- Guards the cables that rise through the hollow waist joint of a robot arm. It turns with the table above, at up to 100°/s.
- Datum: the table's upper face, on the joint's axis; depths are downward.
- Table: bore 88 mm, 16 mm deep from the datum. The tube hangs here and must not work loose.
- Reducer input shaft: bore 92 mm, from 21 to 157 mm deep, spinning at up to 600 rpm. No contact.
- Fixed lip seal 85 × 110 × 12 mm, from 181 to 193 mm deep. It keeps semi-fluid grease out of the cable way. The tube enters it from above, unseen.
- A push-in plastic bush for a 78 mm bore protects the cables at each end.
- 1,500 a year.

The seal and the bushes set 85 mm outside and 78 mm inside, which leaves a 3.5 mm wall, and 3.5 mm of air to the spinning shaft.

I turn it from C45, because the seal's land can then be induction-hardened and ground; a soft land would wear under the lip. The tube ends 4 mm below the seal. Its last 5 mm taper to 82.4 mm, smaller than the relaxed lip, so a centred tube opens the seal instead of folding it. The relaxed lip is about 83.3 mm across, which allows only 0.45 mm off centre, while the shaft's bore lets the tube stray by 3.5 mm. Since it goes in blind, a loose plastic nose must first be pushed into the tube's lower end. It widens from 70 to 82.6 mm, so it finds the lip from over 6 mm off centre and covers the tube's edge, and the table, hanging free, follows it to the centre. The nose is then drawn out from below, and only then is the lower bush pushed in.

At the top a band of 88.08 mm presses into the table's bore with 0.08 mm of interference. The 85 mm body below passes that bore freely, so only the last 16 mm need force. A collar, 96 mm across and 6 mm high, stops the tube on the table's face and sets its depth in the seal.

The model, in CadQuery:

```python
"""Cable tube."""

import cadquery as cq

PRESS = 0.04
EDGE = 0.5

FLOOR_LOW = 136
TUBE_SEAL = (85, 110, 12)
DOME_Z = 337
CABLE_TUBE_D = 88

TUBE_END = FLOOR_LOW + 4 - DOME_Z

seal_r = TUBE_SEAL[0] / 2
press_r = CABLE_TUBE_D / 2 + PRESS
flange_r = 96 / 2
bore_r = 78 / 2

# Corners (radius, z), with a chamfer at both ends and on each outer shoulder
outside = [
    (seal_r - 1.3, TUBE_END),
    (seal_r, TUBE_END + 5),
    (seal_r, -16),
    (press_r - EDGE, -16),
    (press_r, -16 + EDGE),
    (press_r, 0),
    (flange_r - EDGE, 0),
    (flange_r, EDGE),
    (flange_r, 6 - EDGE),
    (flange_r - EDGE, 6),
]
inside = [
    (bore_r + EDGE, TUBE_END),
    (bore_r, TUBE_END + EDGE),
    (bore_r, 6 - EDGE),
    (bore_r + EDGE, 6),
]

result = (
    cq.Workplane("XZ")
    .polyline(outside + inside[::-1])
    .close()
    .revolve(360, (0, 0, 0), (0, 1, 0))
)
```
